A fused switch is to be built and tightened on the bench, then dropped into its box in one piece. The pan is what it is built on.

Heights are from the box's back wall, inside; y from the line end; z from the middle.
- Switch: feet at height 17.5, on a 1 mm insulating sheet that lies on the pan, with 4.2 mm screws at y 52 and 152, z -108 and 56. The y 52 screws also hold a stab carrier behind the pan.
- Load terminals: feet at height 106.5, screws at y 204.2 and 226.2, same z.
- Three cables pass from back to front through 30 mm grommet holes at y 172, z -77, -23 and 31.
- Box: M5 screws at y 26, z -78 and 40.
- A separate leg, 150 mm wide, is welded under the far end at y 232 to 246.

Plugging in pushes on the stab carrier with about 110 N. Dry air, 3,000 a year.

The two mounting levels are 90 mm apart, so the pan is one sheet folded into a step. Galvanised steel, 1.52 mm thick, needs no paint after cutting. It is laser cut and takes four bends.

A foot lies on the back wall for the M5 screws. A short riser lifts the switch deck to 16.5 mm and leaves room behind it for the stab carrier and cables. At y 194 a tall riser goes up to the terminals' level, and it also walls off the cables behind from the load side. The top runs on to y 246, where the leg carries it.

The pan is 176 mm wide, centred between the two rows of screws, which leaves 6 mm from each row to the edge. Screw holes are 4.5 mm for the 4.2 mm screws and 5.5 mm for M5. The grommet holes end more than 4 mm before the tall riser's bend, so they stay round.

The part in build123d (millimetres):

```python
"""Pan. x is the height from the outside of the back wall, so 1.52 more than from the inside; y and z are as in the brief."""

from build123d import *

SHEET = 1.52
BAR = 4.76
HALF = SHEET / 2
CLEAR = {4: 4.5, 5: 5.5}
AXIS_X = 90
AXIS_Y = 102
POLE_PITCH, TOP_POLE = 57, 41
WALLS = [TOP_POLE + 18.5 - i * POLE_PITCH for i in (3, 2, 1, 0)]
WALL = 4
CHAMBER = 34
BARRIER = 33
CASE_HEIGHT = CHAMBER + WALL
FOOT_ROWS = (WALLS[0] + 3.5, WALLS[-1] - 3.5)
CASE_FEET = [(y, z) for y in (-50, 50) for z in FOOT_ROWS]
TERMINAL = -32
SHIELD, LOAD_FOOT, PAN_WIDTH, PAN_END = 1, 20, 176, 246
PAN_X, STEP_X = AXIS_X - CASE_HEIGHT - BARRIER - SHIELD, AXIS_X + CASE_HEIGHT - LOAD_FOOT
PAN_SCREWS = [(y, z) for y in (26, PAN_END + 10) for z in (-78, 40)]
LEAD_HOLES, LEAD_HOLE = [(172, z) for z in (-77, -23, 31)], 30
FUSE_LENGTH = 139.7
CAP_GROOVE = 4.7
CLIP_FORK = 8.5
FUSE_START = TERMINAL - CLIP_FORK + 1.2
LOAD_Y = FUSE_START + FUSE_LENGTH - CAP_GROOVE - CLIP_FORK
LOAD_FEET = [(y, z) for y in (15, 37) for z in FOOT_ROWS]
BASE_SCREWS = [(AXIS_Y + y, z) for y, z in CASE_FEET]
STEP_SCREWS = [(AXIS_Y + LOAD_Y + y, z) for y, z in LOAD_FEET]
CUT = Mode.SUBTRACT


def bent(plane, path, width, thickness=SHEET, radius=None):
    """Strip bent along a centre line, to the radius on that line; one thickness inside unless given."""
    path = [Vector(point) for point in path]
    lefts = [Vector(a.Y - b.Y, b.X - a.X).normalized() for a, b in zip(path, path[1:])]
    mitres = [(a + b) * thickness / 2 / (1 + a.dot(b)) for a, b in zip(lefts[:1] + lefts, lefts + lefts[-1:])]
    radii = radius if isinstance(radius, list) else [radius or 1.5 * thickness] * len(path)
    with BuildPart() as strip:
        with BuildSketch(plane) as section:
            add(outline([p + m for p, m in zip(path, mitres)] + [p - m for p, m in zip(path, mitres)][::-1]))
            for corner, mitre, middle, before, after in zip(path[1:], mitres[1:], radii, lefts, lefts[1:]):
                inward = mitre if before.cross(after).Z > 0 else -mitre
                fillet(section.vertices().sort_by_distance(corner - inward)[0], middle + thickness / 2)
                fillet(section.vertices().sort_by_distance(corner + inward)[0], middle - thickness / 2)
        extrude(amount=width / 2, both=True)
    return strip.part


def outline(points, corner=0):
    with BuildSketch() as shape:
        with BuildLine():
            Polyline(points, close=True)
        make_face()
        if corner:
            fillet(shape.vertices(), corner)
    return shape.sketch


def circles(places, d):
    with BuildSketch() as shape:
        with Locations(*places):
            Circle(d / 2)
    return shape.sketch


def prism(plane, height, *shapes, taper=0, both=False):
    with BuildPart() as body:
        with BuildSketch(plane):
            add(shapes)
        extrude(amount=height, taper=taper, both=both)
    return body.part


def piercing(plane, *shapes):
    """What is punched out of the sheet that lies on the plane."""
    return prism(plane, BAR, *shapes, both=True)


low, high, step = SHEET + HALF, PAN_X - HALF, STEP_X - HALF
with BuildPart() as pan:
    path = [(low, 18), (low, 35), (high, 35), (high, 194), (step, 194), (step, PAN_END)]
    add(bent(Plane.XY.offset(sum(FOOT_ROWS) / 2), path, PAN_WIDTH))
    add(piercing(Plane.YZ, circles(PAN_SCREWS, CLEAR[5])), mode=CUT)
    add(piercing(Plane.YZ.offset(PAN_X), circles(BASE_SCREWS, CLEAR[4]), circles(LEAD_HOLES, LEAD_HOLE)), mode=CUT)
    add(piercing(Plane.YZ.offset(STEP_X), circles(STEP_SCREWS, CLEAR[4])), mode=CUT)

result = pan.part
```
